Four corners of a finned motor housing, 343 mm long, must each be closed into a duct, so that air blown in at the rear runs along the fins and leaves sideways near the front; that takes 4,000 covers a year. Measured from the motor's axis, each side of the housing has a rib 128.5 mm out and 47.5 mm from the side's middle line, with M5 threads 26, 148 and 270 mm from the rear end, while a raised strip 62 mm wide stands 130 mm out along the middle of the side. On one side the strip's rear 162 mm are milled down to 124.5 mm, as the terminal box's seat. On the diagonal a corner rib 30 mm wide reaches 148 mm, and the motor's base lies 132 mm below the axis.

One sheet wraps the corner from strip to strip. I bend it twice by 45°, which gives a 42 mm chamfer that clears the corner rib by about 4.6 mm and leaves the air its way past.

The sheet is 1.5 mm DC01. Lying on ribs 128.5 mm out, it ends flush with the strips at 130 mm and stays 2 mm above the base. The screws underneath therefore need low heads, 1.5 mm high; a pan head of 3.7 mm would stand 1.7 mm below the base. Its edges stop 0.5 mm short of the strips. Beside the milled length a gap of about 4 mm stays under the edge, but the sheet lies on the rib, so only the narrow channel between strip and rib loses air there.

The cover is 295 mm long. Its rear end lies 0.5 mm short of the housing's, which leaves 47.5 mm of fin bare at the front for the air to leave. Six 5.5 mm holes match the threads. The housing repeats every quarter turn, so one cover fits all four corners; the holes lie evenly about the middle, so either end may go first. Laser cutting and a brake need no special tools, and powder coating keeps off coolant.

The model, in OpenSCAD:

```openscad
/*
Duct cover. Closes the fins of one corner into a duct; its middle lies at z = 0.

z runs forward along the motor's axis. COVER_X and COVER_SCREW_X count from the motor's flange face, 388 mm ahead of the housing's rear end.
*/

$fn = 96;
eps = 0.01;

CLEARANCE_5 = 5.5;
SHEET_T = 1.5;
HALF = 130;  // half the size across flats
CORNER = 42;  // chamfer
SCREW_RIB_AT = 47.5;
COVER_X = -240;
COVER_L = 295;
COVER_EDGE = 31.5;
COVER_BEND = 12;
COVER_PITCH = 122;
COVER_SCREW_X = [for (k = [-1, 0, 1]) COVER_X + k * COVER_PITCH];

module octagon(half, corner, radius) {
    flat = half - corner;
    offset(r = radius) offset(delta = -radius)
        polygon([
            [half, flat], [flat, half], [-flat, half], [-half, flat],
            [-half, -flat], [-flat, -half], [flat, -half], [half, -flat]
        ]);
}

// The section of sheet that is bent round the octagon; half and bend are its outer sizes.
module sheet_ring(half, bend) {
    difference() {
        octagon(half, CORNER, bend);
        octagon(half - SHEET_T, CORNER - SHEET_T * (1 - tan(22.5)), bend - SHEET_T);
    }
}

// A place on a side of the motor, with its z pointing outward.
module radial(angle, r, across, z) {
    rotate([0, 0, angle])
        translate([r, across, z])
            rotate([90, 0, 90])
                children();
}

module cover() {
    difference() {
        linear_extrude(height = COVER_L, center = true)
            intersection() {
                sheet_ring(HALF, COVER_BEND);
                translate([COVER_EDGE, COVER_EDGE]) square(HALF);
            }
        for (side = [[0, 1], [90, -1]], x = COVER_SCREW_X)
            radial(side[0], HALF, side[1] * SCREW_RIB_AT, x - COVER_X)
                translate([0, 0, -2 * SHEET_T])
                    cylinder(h = 2 * SHEET_T + eps, d = CLEARANCE_5);
    }
}

cover();
```
